Background: in a two-axis camera mount, the roll motor turns this part, which carries the tilt motor and the camera. Origin: on the roll axis at the roll motor's front face; x forward, y left.

- Roll motor: 26 mm across, four M2 on a 12 mm circle, at 45° to y.
- Tilt axis: parallel to y, at x 40.5. The tilt motor, 26 mm across, seats from the right at y -29, with four M2 on a 16 mm circle, at 45° to x. Its 4 mm shaft passes through to the camera's hub, which begins at y -23.5.
- Balance: adjustable sideways by 1.5 mm each way.
- Roll ends at 25° each way, on a fixed 3 mm pin at y 17 that reaches x 3.
- Tilt ends on a 3 mm pin held here, 11 mm behind the tilt axis.
- Carried: about 130 g, centred on the roll axis; up to 3.2 times its weight in flight.
- 30 a year.

Two motor seats at right angles can be one strip with one bend. I cut it from 3 mm 5052, which takes the 6 mm inside radius without cracking, and there is no joint to work loose. Milling it from a block would waste most of the metal.

The strip is 16 mm wide. The load of 4.1 N acts 40.5 mm out. It bends the strip on edge at 1.3 MPa and twists it at about 4 MPa, so strength is ample. At 3 mm it also stays 2.5 mm clear of the hub.

Each end is a 26 mm disc, to match its motor. The roll end has slots instead of holes, which give the 1.5 mm of trim each way. On its left a fork reaches out to 20.5 mm and straddles the fixed pin; its flanks stop the roll at 25°. The fork is open outward, so the pin still fits at either end of the trim. The tilt end has a 5 mm hole for the shaft and a reamed hole for the pressed pin.

The part in build123d (millimetres):

```python
"""Yoke. One bent strip from the roll motor's bell round to the tilt motor; its origin is on the roll axis."""

import math
from build123d import *

M2_CLEAR = 2.4
TILT_X = 177
ROLL_Y = -27
ROLL_RANGE = (-25, 25)
WALL_FRONT = 104.5
WEB_T = 2
DAMPER_L = 12
CARRIER_X = WALL_FRONT + DAMPER_L
BOSS_H = 5
GIMBAL_MOTOR_D = 26
GIMBAL_MOTOR_L = 13
GIMBAL_SCREW_R = 8
GIMBAL_BELL_SCREW_R = 6
ROLL_MOTOR_X = CARRIER_X + WEB_T + BOSS_H
YOKE_X = ROLL_MOTOR_X + GIMBAL_MOTOR_L
YOKE_Y, YOKE_T, YOKE_W, YOKE_R, YOKE_TRIM = -56, 3, 16, 6, 1.5
PIN_D, PIN_HOLE = 3, 2.98  # ISO 2338 stop pins, pressed in
FORK_R = 20.5
FORK_ANGLE = 46
TILT_PIN_R = 11
TILT_SHAFT_D = 4


def ring_of(radius, count, start=0):
    return [(radius * math.cos(a), radius * math.sin(a)) for a in (math.radians(start + 360 * k / count) for k in range(count))]


def polar(radius, angle):
    return ring_of(radius, 1, angle)[0]


def sector(radius, start, stop):
    with BuildSketch() as slice_:
        with BuildLine():
            Polyline(polar(radius, start), (0, 0), polar(radius, stop))
            CenterArc((0, 0), radius, start, stop - start)
        make_face()
    return slice_.sketch


def pin_way(inner, outer, start, stop):
    """The room that a stop pin sweeps between two angles, with its middle anywhere between two radii."""
    with BuildSketch() as way:
        add(sector(outer, start, stop))
        Circle(inner, mode=Mode.SUBTRACT)
        offset(amount=PIN_D / 2)
    return way.sketch


def yoke_roll_end():
    """A disc whose slots trim the balance in roll, and a fork that ends the roll at the fixed pin."""
    with BuildSketch() as end_:
        add(sector(FORK_R, -FORK_ANGLE, FORK_ANGLE))
        fillet(end_.vertices().group_by(Axis.X)[-1], 1.5)
        add(pin_way((GIMBAL_MOTOR_D + PIN_D) / 2, FORK_R, *ROLL_RANGE), mode=Mode.SUBTRACT)
        Circle(GIMBAL_MOTOR_D / 2)
        with Locations(*ring_of(GIMBAL_BELL_SCREW_R, 4, 45)):
            SlotCenterToCenter(2 * YOKE_TRIM, M2_CLEAR, mode=Mode.SUBTRACT)
    return end_.sketch


x, y, start = TILT_X - YOKE_X, YOKE_Y - ROLL_Y, -YOKE_W / 2
tilt_face = Plane((x, y, 0), (1, 0, 0), (0, 1, 0))
with BuildPart() as yoke:
    with BuildSketch() as strip:
        Polygon((0, start), (0, y), (x, y), (x, y + YOKE_T), (YOKE_T, y + YOKE_T), (YOKE_T, start), align=None)
        fillet(strip.vertices().sort_by_distance((YOKE_T, y + YOKE_T, 0))[0], YOKE_R)
        fillet(strip.vertices().sort_by_distance((0, y, 0))[0], YOKE_R + YOKE_T)
    extrude(amount=YOKE_W / 2, both=True)
    extrude(Plane.YZ * yoke_roll_end(), YOKE_T, dir=(1, 0, 0))
    with BuildSketch(tilt_face):
        Circle(GIMBAL_MOTOR_D / 2)
    extrude(amount=YOKE_T)
    with BuildSketch(tilt_face):
        Circle(TILT_SHAFT_D / 2 + 0.5)
        with Locations(*ring_of(GIMBAL_SCREW_R, 4, 45)):
            Circle(M2_CLEAR / 2)
        with Locations((-TILT_PIN_R, 0)):
            Circle(PIN_HOLE / 2)
    extrude(amount=YOKE_T, mode=Mode.SUBTRACT)

result = yoke.part
```
